A heavy arm tilts 60° between two lugs. At one lug this part is the pivot, and the arm's angle is read through it.

Distances run inwards from the lug's outer face, along the tilting axis.
- Lug: 15 mm thick, bored 40 mm with a 1 mm chamfer at each end, edge radius 45 mm, with three M10 threads on a 70 mm circle, one straight up.
- Arm's bearing: bore 25 mm, inner ring from 18 to 38 mm. A 2 mm shim lies before it and needs a shoulder to bear on.
- A spindle 10 mm across is fixed to the arm. It runs out along the axis to an encoder, 36 mm across, outside the lug. The encoder has two M3 screws 28 mm apart.
- Outside the lug, a shelf lies 35 mm below the axis, with a weld along the lug.
- Load: 8.5 kN across the axis, at the bearing.
- The pin goes in from outside and must not turn.
- 40 a year.

Because the pin enters from outside and must not turn, it is a stub in one piece with its flange, turned from 42CrMo4. The flange is 88 mm across, 10 mm thick, and takes three M10 screws.

The body is 39.97 mm across in the lug and ends 16 mm in, where its step bears on the shim. The journal behind is 24.98 mm across and reaches 39 mm, past the bearing. A small relief at the step lets the shim seat squarely.

A 14 mm bore runs right through, with 2 mm of air round the turning spindle. The neck is then 24.2 mm outside and 14 mm inside. The load acts 12 mm beyond the step: 8,500 × 12 / 1,235 mm³ = 83 N/mm², low for this steel.

Two M3 threads in the flange carry the encoder. The flange is milled flat 28 mm below the axis, which leaves 7 mm above the shelf for the weld.

The part in FreeCAD (millimetres):

```python
"""Encoder pin."""

import math

import FreeCAD as App
import Part
from FreeCAD import Vector

UP = Vector(0, 0, 1)
DOWN = Vector(0, 0, -1)
G18, G38, G12, M22 = 9.728, 16.662, 20.955, 22
THREAD = {3: (0.5, 2.5), 4: (0.7, 3.3), 5: (0.8, 4.2), 6: (1, 5), 8: (1.25, 6.8), 10: (1.5, 8.5), 12: (1.75, 10.2), 16: (2, 14),
          G18: (0.907, 8.8), G38: (1.337, 15), G12: (1.814, 19), M22: (1.5, 20.5)}
CLEAR = {3: 3.4, 4: 4.5, 5: 5.5, 6: 6.6, 8: 9, 10: 11, 12: 13.5, 16: 17.5}  # ISO 273
ENCODER_SCREWS = (-14, 14)
SPINDLE_BORE = 14
SHELF_Y = 138
HINGE_LUG_T = 15
HINGE_LUG_R = 45
HINGE_D, HINGE_ROOT, HINGE_CAP_T, HINGE_FLAT, HINGE_PCD = 40, 0.6, 10, 28, 70
BOSS_L = 43
PIVOT_BORE = 25
PIVOT_W = 20
PIVOT_SHIM = 2
OUTER_W = 184


def circle_of(count, d, start=0):
    return [(d / 2 * math.cos(a), d / 2 * math.sin(a)) for a in (math.radians(start + 360 * k / count) for k in range(count))]


def drill(shape, points, way, d, depth):
    return shape.cut([Part.makeCylinder(d / 2, depth, Vector(*p), way) for p in points])


def tap(shape, points, way, size, depth):
    """A blind thread, drilled three pitches deeper."""
    pitch, core = THREAD[size]
    shape = drill(shape, points, way, size, depth)
    return drill(shape, points, way, core, depth + math.ceil(3 * pitch))


def outline(corners):
    """The edges through corners (radius, height) on the XZ plane."""
    return Part.makePolygon([Vector(u, 0, v) for u, v in corners]).Edges


HINGE_SCREWS = circle_of(3, HINGE_PCD, 90)
HINGE_STEP = SHELF_Y + HINGE_LUG_T - OUTER_W / 2 - BOSS_L - PIVOT_SHIM
HINGE_PIN_L, HINGE_RELIEF = HINGE_STEP + PIVOT_SHIM + PIVOT_W + 1, (PIVOT_BORE - 0.8, 1.3)


def hinge_pin():
    """A stub pin in one piece with its cap, the flange; the cap bears on z = 0, and the step on the shim of the bearing.

    z = 0 is the lug's outer face. z runs outwards, so distances into the lug are negative here; y is up.
    """
    r, journal, neck, step = HINGE_D / 2 - 0.015, PIVOT_BORE / 2 - 0.01, HINGE_RELIEF[0] / 2, -HINGE_STEP
    pin = outline([(0, -HINGE_PIN_L), (journal - 1, -HINGE_PIN_L), (journal, 1 - HINGE_PIN_L), (journal, step - HINGE_RELIEF[1]),
                   (neck, step - HINGE_RELIEF[1]), (neck, step), (r - 1, step), (r, step + 1), (r, -HINGE_ROOT)])
    k = HINGE_ROOT * math.sqrt(0.5)
    root = Part.Arc(Vector(r, 0, -HINGE_ROOT),
                    Vector(r + HINGE_ROOT - k, 0, k - HINGE_ROOT),
                    Vector(r + HINGE_ROOT, 0, 0)).toShape()
    cap = outline([(r + HINGE_ROOT, 0), (HINGE_LUG_R - 1, 0), (HINGE_LUG_R - 1, HINGE_CAP_T - 0.5),
                   (HINGE_LUG_R - 1.5, HINGE_CAP_T), (0, HINGE_CAP_T), (0, -HINGE_PIN_L)])
    profile = Part.Face(Part.Wire(pin + [root] + cap))
    body = profile.revolve(Vector(0, 0, 0), UP, 360)
    body = body.cut(Part.makeBox(100, HINGE_LUG_R - HINGE_FLAT, HINGE_CAP_T, Vector(-50, -HINGE_LUG_R, 0)))
    return drill(body, [(*p, 0) for p in HINGE_SCREWS], UP, CLEAR[10], HINGE_CAP_T)


part = hinge_pin()
part = drill(part, [(0, 0, HINGE_CAP_T)], DOWN, SPINDLE_BORE, HINGE_CAP_T + HINGE_PIN_L)
part = tap(part, [(0, y, HINGE_CAP_T) for y in ENCODER_SCREWS], DOWN, 3, 8)

result = part
Part.show(result)
```
